We need the cross member that joins two corner posts of a machine frame, at floor, waist and roof level. Datum: its centre.

- The posts' faces are 760 mm apart. Each post is 60 mm square, with two slots per face, 30 apart and 8.2 wide at the mouth. Key holes of 7 mm run through it, in line with points 15 right and 15 up, and 15 left and 15 down, of your centre, seen from the machine's front.
- Panels 5 mm thick, in rubber channels 8.2 wide and 9 deep, must enter it along its length, 15 mm off centre.
- A 30 mm square bar butts against its inner face 145 mm from the middle toward the front, 15 above centre at floor level and 15 below at waist level. It is tightened by a key from the far side.

At waist level it carries up to 1,000 N from a deck. It stands in a clean room. Seventy-two a year, one pattern for all places.

The panels need slots along the whole length and the posts are slotted already, so I take the same 60 x 60 profile in 6063, sawn to 760 mm and anodised. No tool has to be paid for.

With about 40 cm⁴ it sags by 0.3 mm under 1,000 N at mid-span (FL³/48EI).

Each end has two of its 6.8 mm cores tapped M8, 22 deep, on the diagonal that matches the key holes. Screws in them keep their heads in the post's slots and are tightened through the post. They lie 42 mm apart, so the rail can't turn.

For the 30 mm bar, two 7 mm key holes go right through, 145 mm from the middle, one 15 above centre and one 15 below. One rail then fits floor and waist, left and right. At the roof the holes stay unused, which costs less than a second pattern.

The part in CadQuery (millimetres):

```python
"""Short rail. Its length lies along z, with the front end at +z; seen from there, x points right and y up."""

import cadquery as cq

CELL, SLOT, LIP, SLOT_W, SLOT_DEEP, CORE_D, PROFILE_R = 30, 8.2, 2.1, 16.5, 9, 6.8, 2
HALF, POST = CELL / 2, 2 * CELL
ACCESS_D = 7  # key hole behind each joint screw
FRAME_D = 880
SHORT_RAIL = FRAME_D - 2 * POST
BOARD_Y = -160
BOTH = (-1, 1)
THREAD_D, THREAD_DEEP = 8, 22

DIAGONAL = ((HALF, HALF), (-HALF, -HALF))
CABINET_RAIL_Y = BOARD_Y + HALF

length = SHORT_RAIL
back = cq.Plane(origin=(0, 0, -length / 2))

# Section of 2 by 2 cells: a slot in each outer cell face, a screw port in each cell, a void between them.
part = cq.Workplane(back).rect(POST, POST).extrude(length).edges("|Z").fillet(PROFILE_R)

half = [(1, SLOT / 2), (-LIP, SLOT / 2), (-LIP, SLOT_W / 2), (-5, SLOT_W / 2), (-SLOT_DEEP, SLOT_W / 2 - 4)]
outline = half + [(u, -v) for u, v in half[::-1]]
slots = cq.Workplane(back)
for y in (-HALF, HALF):
    slots = slots.polyline([(CELL + u, y + v) for u, v in outline]).close()
slots = slots.extrude(length)
for turn in (0, 90, 180, 270):
    part = part.cut(slots.rotate((0, 0, 0), (0, 0, 1), turn))

part = part.cut(cq.Workplane(back).rarray(CELL, CELL, 2, 2).circle(CORE_D / 2).extrude(length))

arm = [(CELL - 2.2, 4.5), (CELL - 6, 4.5), (CELL - 10.5, 9)]
side = arm + [(-u, v) for u, v in arm[::-1]]
void = cq.Workplane(back).polyline(side + [(u, -v) for u, v in side[::-1]]).close().extrude(length)
part = part.cut(void).cut(void.rotate((0, 0, 0), (0, 0, 1), 90))

# End threads
for z in (-length / 2, length / 2 - THREAD_DEEP):
    part = part.cut(
        cq.Workplane("XY", origin=(0, 0, z)).pushPoints(DIAGONAL).circle(THREAD_D / 2).extrude(THREAD_DEEP)
    )

# Key holes
part = part.cut(
    cq.Workplane("YZ", origin=(-CELL, 0, 0))
    .pushPoints([(s * HALF, -CABINET_RAIL_Y) for s in BOTH])
    .circle(ACCESS_D / 2)
    .extrude(POST)
)

result = part
```
